Fixed body of a hanging delta robot; 300 a year, under 20 kg. Origin on the centre line at shoulder height, z up.

Three sectors at 120°, x outward, y along the drive:
- Reducer, axis x 190: pilot 138, flange 140 square bearing at y 62, four M8 on 162, entering from behind.
- Arm hub 100 × 52, centred at y 0, swinging 47° up, 104° down; 420 N m. Its neck is 79 round, 81 at 129 to 146 mm out, and swings past the seat's face.
- Mastering pin 6 × 60 in the seat's face at x 267, z 0; the neck is raised against it.
- Stop pin at x 190, z 87: foot 28 × 6, M20 × 1.5 tail 18 long; 5.9 kN sideways from a stalled drive, up to 9.5 kN while an arm at full speed bends the pin.
- Cover: M4 at x 190 ± 88, z 96, y 160; one from below at y 168, z −96.5.
- Frame at z 108: M12 at (180, 82), (245, 82).

Centre: tool reducer on z 96, pilot 52, four M5 on 62; universal joint below, tilting 50°.

Lid 316 across on z 103, nine M3 on 306. Inside: 42 × 58 board, earth screw, cables with plugs 35 × 28 across. Underneath: 22 mm lamp, 19 mm button.

Three reducer seats, a tower and a cable room in one piece under 20 kg call for an aluminium casting. At 300 a year I sand cast A356 with cores for the rooms, then mill the seats.

Seat walls are 12 mm. The front wall, from y 42 to the milled flange pocket at y 62, is 20 mm, because it carries the arm's torque. With its foot sunk, the stop pin reaches 24 mm deep, so a boss adds 10 mm behind the wall and the hole stays blind.

The sides lean 1.2° and the drum's room 2° for draft. Milled edges that meet cast skin get a 1 mm chamfer, wider than the skin strays. A relief in the drum clears each swinging hub, and a 156 mm well under the tower clears the tilting joint.

A 40 mm square window joins the drum to each seat, so that the plugs pass. The M12 holes go through 26 mm of metal. The drum's floor is spot-faced for the nuts of lamp and button.

The model, in build123d:

```python
"""Base."""

import functools
import math
from build123d import *

SIDES = (-1, 1)
SHOULDER_R = 190
UPPER_ARM = 350
BALL_DROP = 40  # the elbow's balls lie this far under the arm's centre line
ARM_RISE = math.degrees(math.asin(BALL_DROP / UPPER_ARM))
DRUM_R, DRUM_BOTTOM, BASE_TOP, PAD_TOP = 160, 21, 103, 108
BASE_WALL, DRAFT, STOCK, CAST_BLEND, TUNNEL_BLEND, ROOT_BLEND = 12, 2, 3, 5, 6, 2.5
CAST_BREAK = 1  # chamfer where a milled face meets the cast skin, wider than that skin strays
SEAT_FRONT, SEAT_REAR, SEAT_DRAFT = 42, 160, 1.2
SEAT_FRONT_HALF, SEAT_FRONT_BOTTOM, SEAT_HALF, SEAT_BOTTOM = 85, -94, 96, -103
SEAT_ARCH, SEAT_CORNER, SEAT_BLEND = 175, 30, 3
PAD_X, PAD_REAR = (154, 272), 101
MOUNT_SCREW, MOUNT_HOLES = 12, ((180, 82), (245, 82))  # M12 into the frame
RELIEF_FOOT, RELIEF_HEAD, RELIEF_TOP, RELIEF_R = 107, 119, 73, 10
GUSSET_X, GUSSET_END, GUSSET_Z, GUSSET_FOOT = 76, 110, -17, -47
WELL_D = 156
WELL_TOP, DECK, FLOOR, LEDGE = 40, 50, 31, 83  # levels inside the drum
ROOM_FLAT, ROOM_R, ROOM_BLEND, BAY_R, WEB = 97, 148, 6, 88, 72
TOWER_D, TOWER_BORE, TOWER_SPOT, TOWER_ROOF, TOWER_TOP = 100, 80, 74, 84, 96
FLANGE_SEAT, TUNNEL_FLOOR, TUNNEL_TOP = 62, 65, 82  # the reducer's flange bears in a pocket in the back of the front wall
REDUCER_FLANGE, REDUCER_CORNERS, POCKET_PLAY = 140, 178, 3
WINDOW_Y, WINDOW_Z, WINDOW_SIZE = 94, 61, 40  # cable way into each seat; the motor's plugs pass it
TONGUE_W, TONGUE_L, TONGUE_H = 18, 15, 8
BAY_ANGLE = 60
LAMP_R, LAMP_ANGLE, LAMP_HOLE = 124, 308, 22.5
BUTTON_R, BUTTON_ANGLE, BUTTON_HOLE = 118, 180, 19.5
PANEL_TOP, PANEL_SPOT = 28, 36  # the floor is spot-faced for the nuts of lamp and button
BOARD_R = 113
BOARD_Z = 41
BOARD_HOLES = (32, 46)
BOSS_D = 9
EARTH_R, EARTH_ANGLE, EARTH_Z, EARTH_BOSS_D = 72, 0, 57, 12
EAR_THREAD, LID_THREAD, BOARD_THREAD, EARTH_THREAD = 10, 9, 7, 10  # depths
BUMPER_Z = 87
POST_FOOT_D = 28
POST_FOOT = 6
POST_SCREW = 20
POST_PITCH = 1.5
POST_TAIL = 18
POST_BOSS_D = 28
POST_BOSS_L = 10
POST_THREAD, POST_HOLE = POST_TAIL + 2.5, POST_TAIL + 5  # depths
MARK_D, MARK_DEPTH, MARK_R = 3, 1.5, 76  # zero marks
GAUGE_D, GAUGE_DEPTH, GAUGE_ANGLE = 6, 12, 40  # to master a shoulder, its neck is raised against a 6 x 60 pin in the seat, which it meets at this angle
LID_SCREW_R = 153
LID_SCREWS = 9
COVER_WALL = 3
EAR_X = 88
EAR_Z = 96
SCALLOP_Z = -99.5
TONGUE_SCREW_Y = SEAT_REAR + 8
NOSE_D = 138
REDUCER_PCD = 162
REDUCER_SINK = 9
REDUCER_SINK_D = 15
ARM_D = 79
LEAD_IN = 0.5
EDGE_BREAK = 0.4  # chamfer on the cut edges that a hand or a cable meets
GAUGE_R = (ARM_D + GAUGE_D) / 2 / math.sin(math.radians(GAUGE_ANGLE - ARM_RISE))
TOOL_PILOT = 52
TOOL_PCD = 62
PITCH = {2.5: 0.45, 3: 0.5, 4: 0.7, 5: 0.8, 6: 1, 8: 1.25, 10: 1.5, 12: 1.75}
CLEAR = {3: 3.4, 4: 4.5, 5: 5.5, 6: 6.6, 8: 9, 10: 11}  # ISO 273, medium
UP = (Align.CENTER, Align.CENTER, Align.MIN)
DOWN = (Align.CENTER, Align.CENTER, Align.MAX)


def tan(degrees):
    return math.tan(math.radians(degrees))


def polar(radius, degrees):
    return radius * math.cos(math.radians(degrees)), radius * math.sin(math.radians(degrees))


def across(y, x=0):
    """The upright plane at y, with x across and z up."""
    return Plane.XZ.offset(-y).shift_origin((x, y, 0))


def outline(points, plane=Plane.XZ):
    """A closed polygon; on XZ it is the half section (r, z) of a turned piece."""
    with BuildSketch(plane) as sketch:
        with BuildLine():
            Polyline(*points, close=True)
        make_face()
    return sketch.sketch


def drill_depth(d, thread):
    return thread + 2.5 * PITCH[d]


def drilled(d, depth):
    """A blind hole down from z = 0, with the drill's point."""
    with BuildPart() as hole:
        revolve(outline([(0, 1), (d / 2, 1), (d / 2, -depth), (0, -depth - d / 2 * tan(31))]), Axis.Z)
    return hole.part


def tapped(d, thread):
    """A blind tapped hole down from z = 0."""
    with BuildPart() as hole:
        add(drilled(round(d - PITCH[d] + 0.01, 1), drill_depth(d, thread)))
        with Locations((0, 0, 1)):
            Cylinder(d / 2, thread + 1, align=DOWN)
    return hole.part


def lead_in(d, size=LEAD_IN):
    """The chamfer on the mouth of a hole that goes down from z = 0."""
    with BuildPart() as mouth:
        Cone(d / 2 - 0.2, d / 2 + size, size + 0.2, align=DOWN)
    return mouth.part


def corners(pcd):
    return [polar(pcd / 2, a) for a in (45, 135, 225, 315)]


SEAT_FACE = Location(across(SEAT_FRONT, SHOULDER_R))
BUMPER_HOLE, SEAT_MARK, GAUGE_HOLE = SEAT_FACE * Pos(0, BUMPER_Z, -POST_FOOT), SEAT_FACE * Pos(-MARK_R, 0), SEAT_FACE * Pos(GAUGE_R, 0)
MOUNTS = [Pos(x, y, PAD_TOP) for x, y in MOUNT_HOLES]
TONGUE_Z = SCALLOP_Z + COVER_WALL
TONGUE_HOLE = Pos(SHOULDER_R, TONGUE_SCREW_Y, TONGUE_Z) * Rot(180, 0, 0)
EARTH_BOSS = Rot(0, 0, EARTH_ANGLE) * Pos(EARTH_R, 0, EARTH_Z)
PANEL_HOLES = ((polar(LAMP_R, LAMP_ANGLE), LAMP_HOLE), (polar(BUTTON_R, BUTTON_ANGLE), BUTTON_HOLE))


def pad_plan():
    with BuildSketch() as pad:
        with Locations((PAD_X[0], SEAT_FRONT)):
            Rectangle(PAD_X[1] - PAD_X[0], PAD_REAR - SEAT_FRONT, align=Align.MIN)
    return pad.sketch


def seat_section(y, inset=0, top=BASE_TOP):
    """The seat across its drive at y: upright sides on an arched bottom."""
    share = (y - SEAT_FRONT) / (SEAT_REAR - SEAT_FRONT)
    half = SEAT_FRONT_HALF + share * (SEAT_HALF - SEAT_FRONT_HALF) - inset
    bottom = SEAT_FRONT_BOTTOM + share * (SEAT_BOTTOM - SEAT_FRONT_BOTTOM) + inset
    arch = SEAT_ARCH - inset
    heel = bottom + arch - math.sqrt(arch**2 - half**2)
    low, high = half + heel * tan(SEAT_DRAFT), half + top * tan(SEAT_DRAFT)
    with BuildSketch(across(y, SHOULDER_R)) as section:
        with BuildLine():
            Polyline((low, heel), (high, top), (-high, top), (-low, heel))
            ThreePointArc((-low, heel), (0, bottom), (low, heel))
        make_face()
        fillet(section.vertices().group_by(Axis.Y)[0], SEAT_CORNER - inset)
        if inset:
            fillet(section.vertices().group_by(Axis.Y)[-1], TUNNEL_BLEND)
    return section.sketch


@functools.cache
def seat_tunnel():
    """The room in a seat for the reducer, with the cable window to the drum."""
    with BuildPart() as tunnel:
        loft([seat_section(y, BASE_WALL, TUNNEL_TOP) for y in (TUNNEL_FLOOR, SEAT_REAR)])
        fillet(tunnel.edges().group_by(Axis.Y)[0], ROOT_BLEND)
        with BuildSketch(Plane.YZ.offset(ROOM_FLAT - 8)):
            with Locations((WINDOW_Y, WINDOW_Z)):
                RectangleRounded(WINDOW_SIZE, WINDOW_SIZE, 8)
        extrude(amount=40)
        with Locations(Location(across(TUNNEL_FLOOR, SHOULDER_R)) * Pos(0, BUMPER_Z)):  # boss for the stop pin
            Cone(POST_BOSS_D / 2 - 1, POST_BOSS_D / 2, POST_BOSS_L, align=DOWN, mode=Mode.SUBTRACT)
    return tunnel.part


def flange_pocket():
    with BuildSketch(across(FLANGE_SEAT, SHOULDER_R)) as pocket:
        Rectangle(REDUCER_FLANGE + POCKET_PLAY, REDUCER_FLANGE + POCKET_PLAY)
        Circle((REDUCER_CORNERS + POCKET_PLAY) / 2, mode=Mode.INTERSECT)
        fillet(pocket.vertices(), 11)
    return pocket.sketch


def room_plan(level):
    """The plan of the drum's inside at the top, at the ledges or at the deck."""
    with BuildSketch() as plan:
        Circle(ROOM_R - (BASE_TOP - level) * tan(DRAFT))
        flat = ROOM_FLAT + 2 - (BASE_TOP - level) * tan(DRAFT)
        with PolarLocations(0, 3):
            with Locations((flat, 28 if level == BASE_TOP else -ROOM_R)):
                Rectangle(ROOM_R, 2 * ROOM_R, align=Align.MIN, mode=Mode.SUBTRACT)
            if level == DECK:
                Rectangle(ROOM_FLAT + 2, WEB, align=(Align.MIN, Align.CENTER), mode=Mode.SUBTRACT)
        if level == DECK:
            Circle(BAY_R, mode=Mode.SUBTRACT)
        fillet([v for v in plan.vertices() if abs(v.Y) > 1e-3], ROOM_BLEND - (BASE_TOP - level) * tan(DRAFT))
    return Pos(0, 0, level) * plan.sketch


def board_holes():
    return [Rot(0, 0, BAY_ANGLE) * Pos(BOARD_R + i * BOARD_HOLES[0] / 2, j * BOARD_HOLES[1] / 2, BOARD_Z) for i in (-1, 1) for j in (-1, 1)]


@functools.cache
def base_body(stock=0.0):
    """The base's outside as it is cast, with that much stock on the faces that are milled; without stock, their edges are broken."""
    top = BASE_TOP + stock
    with BuildPart() as relief:  # room for a hub
        with BuildSketch(across(SEAT_FRONT)) as section:
            Polygon((RELIEF_FOOT, DRUM_BOTTOM), (RELIEF_FOOT, GUSSET_Z), (SHOULDER_R, GUSSET_Z), (SHOULDER_R, RELIEF_TOP), (RELIEF_HEAD, RELIEF_TOP), align=None)
            fillet(section.vertices().group_by(Axis.Y)[-1].sort_by(Axis.X)[0], RELIEF_R)
        extrude(amount=DRUM_R + SEAT_FRONT)
    with BuildPart() as seat:
        loft([seat_section(y, top=top) for y in (SEAT_FRONT, SEAT_REAR)])
        fillet(seat.faces().sort_by(Axis.Y)[0].edges().sort_by(Axis.Z)[:-1], SEAT_BLEND)
        if not stock:
            chamfer(seat.edges().group_by(Axis.Z)[-1], CAST_BREAK)
        extrude(Pos(0, 0, PAD_TOP + stock) * pad_plan(), TUNNEL_TOP - PAD_TOP)
        if not stock:
            chamfer(seat.edges().group_by(Axis.Z)[-1], CAST_BREAK)
    with BuildPart() as gusset:  # ties a seat's inner side to the drum
        with BuildSketch(across(SEAT_FRONT)):
            Polygon((GUSSET_X, DRUM_BOTTOM), (GUSSET_END, GUSSET_FOOT), (GUSSET_END, DRUM_BOTTOM), align=None)
        extrude(amount=SEAT_FRONT - SEAT_REAR)
    with BuildPart() as body:
        with Locations((0, 0, top)):
            Cone(DRUM_R - (BASE_TOP - GUSSET_FOOT) * tan(SEAT_DRAFT), DRUM_R + stock * tan(SEAT_DRAFT), top - GUSSET_FOOT, align=DOWN)
        if not stock:
            chamfer(body.edges().group_by(Axis.Z)[-1], CAST_BREAK)
        with BuildPart(mode=Mode.INTERSECT):
            with Locations((0, 0, DRUM_BOTTOM)):
                Cylinder(DRUM_R + 5, BASE_TOP, align=UP)
            with PolarLocations(0, 3):
                add(gusset.part)
        with PolarLocations(0, 3):
            add(relief.part, mode=Mode.SUBTRACT)
            add(seat.part)
        with BuildSketch(Plane.XZ) as well:
            Polygon((0, DRUM_BOTTOM), (WELL_D / 2, DRUM_BOTTOM), (WELL_D / 2 - 1, WELL_TOP), (TOWER_BORE / 2 + 1, WELL_TOP), (TOWER_BORE / 2 - 1, TOWER_ROOF - STOCK), (0, TOWER_ROOF - STOCK), align=None)
            fillet(well.vertices().group_by(Axis.Y)[1], CAST_BLEND)
        revolve(axis=Axis.Z, mode=Mode.SUBTRACT)
    return body.part


@functools.cache
def base_room(stock=0.0):
    """The room in the drum for sockets, cables and board."""
    with BuildPart() as bays:
        extrude(room_plan(DECK), FLOOR - DECK, dir=(0, 0, 1), taper=DRAFT)
        fillet(bays.edges().group_by(Axis.Z)[0], ROOT_BLEND)
    with BuildPart() as room:
        extrude(room_plan(BASE_TOP), LEDGE - BASE_TOP, dir=(0, 0, 1), taper=DRAFT)
        extrude(room_plan(BASE_TOP), stock + 1, dir=(0, 0, 1), taper=-DRAFT)
        extrude(room_plan(LEDGE), DECK - LEDGE, dir=(0, 0, 1), taper=DRAFT)
        add(bays.part)
        with BuildSketch(Plane.XZ) as tower:
            Polygon((0, DECK - 1), (TOWER_D / 2 + 9, DECK - 1), (TOWER_D / 2 + 9, DECK), (TOWER_D / 2 + 1, DECK), (TOWER_D / 2 - 1, TOWER_TOP + stock), (0, TOWER_TOP + stock), align=None)
            fillet(tower.vertices().group_by(Axis.Y)[1].sort_by(Axis.X)[0], CAST_BLEND)
        revolve(axis=Axis.Z, mode=Mode.SUBTRACT)
        with Locations(*[Pos(0, 0, stock) * place for place in board_holes()]):
            Cone(BOSS_D / 2 + 1, BOSS_D / 2, BOARD_Z - FLOOR + stock, align=DOWN, mode=Mode.SUBTRACT)
        with Locations(Pos(0, 0, stock) * EARTH_BOSS):
            Cone(EARTH_BOSS_D / 2 + 1, EARTH_BOSS_D / 2, EARTH_Z - DECK + stock, align=DOWN, mode=Mode.SUBTRACT)
    return room.part


def ear_places(y):
    return [Location(Plane((SHOULDER_R + s * EAR_X, y, EAR_Z), z_dir=(0, 1, 0))) for s in SIDES]


def seat_tongue():
    """Takes the screw under the cover."""
    with BuildPart() as tongue:
        with Locations((SHOULDER_R, SEAT_REAR - BASE_WALL, TONGUE_Z)):
            Box(TONGUE_W, TONGUE_L + BASE_WALL, TONGUE_H, align=(Align.CENTER, Align.MIN, Align.MIN))
        fillet(tongue.edges().filter_by(Axis.Y), 1.5)
    return tongue.part


@functools.cache
def make_base():
    with BuildPart() as cuts:  # what is cored and cut in one seat
        add(seat_tunnel())
        extrude(flange_pocket(), TUNNEL_FLOOR - FLANGE_SEAT + 1, dir=(0, 1, 0))
        with Locations(SEAT_FACE):
            Cylinder(NOSE_D / 2, FLANGE_SEAT - SEAT_FRONT, align=DOWN)
            with Locations(*corners(REDUCER_PCD)):
                Cylinder(CLEAR[8] / 2, FLANGE_SEAT - SEAT_FRONT, align=DOWN)
                Cylinder(REDUCER_SINK_D / 2, REDUCER_SINK, align=DOWN)
                add(lead_in(REDUCER_SINK_D, EDGE_BREAK))
        with Locations(BUMPER_HOLE):
            Cylinder(POST_FOOT_D / 2, POST_FOOT, align=UP)
            Cylinder(POST_SCREW / 2, POST_THREAD, align=DOWN)
            Cylinder((POST_SCREW - POST_PITCH) / 2, POST_HOLE, align=DOWN)
        with Locations(GAUGE_HOLE):
            add(drilled(GAUGE_D, GAUGE_DEPTH))
        with Locations(SEAT_MARK):
            add(drilled(MARK_D, MARK_DEPTH))
        with Locations(SEAT_FACE, Pos(0, FLANGE_SEAT - SEAT_FRONT, 0) * SEAT_FACE * Rot(180, 0, 0)):
            add(lead_in(NOSE_D))
        with Locations(*ear_places(SEAT_REAR)):
            add(tapped(4, EAR_THREAD))
        with Locations(*MOUNTS):
            Cylinder(MOUNT_SCREW / 2, PAD_TOP - TUNNEL_TOP, align=DOWN)
            add(lead_in(MOUNT_SCREW))
    with BuildPart() as base:
        add(base_body())
        add(base_room(), mode=Mode.SUBTRACT)
        tower, rim = (level[0] for level in base.faces().filter_by(Plane.XY).group_by(Axis.Z)[-3:-1])
        chamfer([*tower.edges(), *rim.inner_wires().edges()], CAST_BREAK)
        with PolarLocations(0, 3):
            add(cuts.part, mode=Mode.SUBTRACT)
            add(seat_tongue())
            with Locations(TONGUE_HOLE):
                Cylinder(2, TONGUE_H, align=DOWN, mode=Mode.SUBTRACT)
        with Locations((0, 0, TOWER_TOP)):  # seat of the tool reducer
            Hole(TOOL_PILOT / 2, TOWER_TOP - TOWER_ROOF)
            add(lead_in(TOOL_PILOT), mode=Mode.SUBTRACT)
            with Locations(*corners(TOOL_PCD)):
                Hole(CLEAR[5] / 2, TOWER_TOP - TOWER_ROOF)
        with Locations((0, 0, TOWER_ROOF)):
            Cylinder(TOWER_SPOT / 2, STOCK, align=DOWN, mode=Mode.SUBTRACT)
        for centre, d in PANEL_HOLES:
            with Locations((*centre, FLOOR)):
                Cylinder(d / 2, FLOOR - DRUM_BOTTOM, align=DOWN, mode=Mode.SUBTRACT)
                Cylinder(PANEL_SPOT / 2, FLOOR - PANEL_TOP, align=DOWN, mode=Mode.SUBTRACT)
        with Locations((0, 0, BASE_TOP)):
            with Locations(*LID_SCREW_PLACES):
                add(tapped(3, LID_THREAD), mode=Mode.SUBTRACT)
        with Locations(*board_holes()):
            add(tapped(3, BOARD_THREAD), mode=Mode.SUBTRACT)
        with Locations(EARTH_BOSS):
            add(tapped(5, EARTH_THREAD), mode=Mode.SUBTRACT)
    return base.part


LID_SCREW_PLACES = PolarLocations(LID_SCREW_R, LID_SCREWS).local_locations

result = make_base()
```
